A screwdriver rides on a sprung slide. One upright member has to keep the spring in line and stop the slide at the end of its travel.

Heights are from the top face of the lower holding block:

- lower block: blind hole 6.05 mm, 8 mm deep;
- upper block: underside at 74 mm, with an equal hole facing down;
- slide's bracket: 11 mm thick, resting on the lower block, with a 6.6 mm hole round the member. It must rise 15 mm, then stop dead;
- spring: between bracket and upper block, 9.8 mm inside diameter.

In a crash the robot's lift can press the bracket against the stop with 390 N. The blocks are screwed on separately, so the member needs no fixing of its own. Indoor air, light oil. 30 a year.

Spring guide and end stop can be one stepped rod. The bracket's top starts at 11 mm and rises 15 mm, so a shoulder at 26 mm stops it.

Below the shoulder the rod is 6 mm thick and passes the bracket's hole with 0.3 mm all round. Above it, up to 74 mm, it is 8 mm: too thick for the hole, and 0.9 mm clear of the spring on each side. The ledge left is about 16 mm² and sees 390 / 16 = 24 MPa in a crash.

A second shoulder meets the upper block, and a journal 6 mm thick and 7 mm long enters it. The lower end stands on the floor of its hole, so the two blocks trap the rod. Total length is 89 mm, with 0.5 mm chamfers at the ends.

I turn it from 303 bar, which cuts cleanly and needs no plating that the spring could rub off. The slender lower journal is turned in two lengths close to the collet, then ground.

CAD program (CadQuery, mm):

```python
"""Guide rod, upright; the lower block's top face is z = 6."""

import cadquery as cq

BACK_PLATE = (-62, 60, -18, 92)
TOOL_STROKE = 15
HOLDER_Z = 6
HOLDER_T = 11
ROD = (6, 8)
ROD_BLOCK = (20, 12)


def rod_profile():
    """From the top down; the lower shoulder ends the slide's stroke."""
    small, large, top, low = ROD[0] / 2, ROD[1] / 2, BACK_PLATE[3] - ROD_BLOCK[1], HOLDER_Z + HOLDER_T + TOOL_STROKE
    return [(small - 0.5, top + 7), (small, top + 6.5), (small, top), (large, top), (large, low), (small, low), (small, HOLDER_Z - 7.5), (small - 0.5, HOLDER_Z - 8)]


profile = rod_profile()

result = (
    cq.Workplane("XZ")
    .polyline([(0, profile[0][1]), *profile, (0, profile[-1][1])])
    .close()
    .revolve(360, (0, 0), (0, 1))
)
```
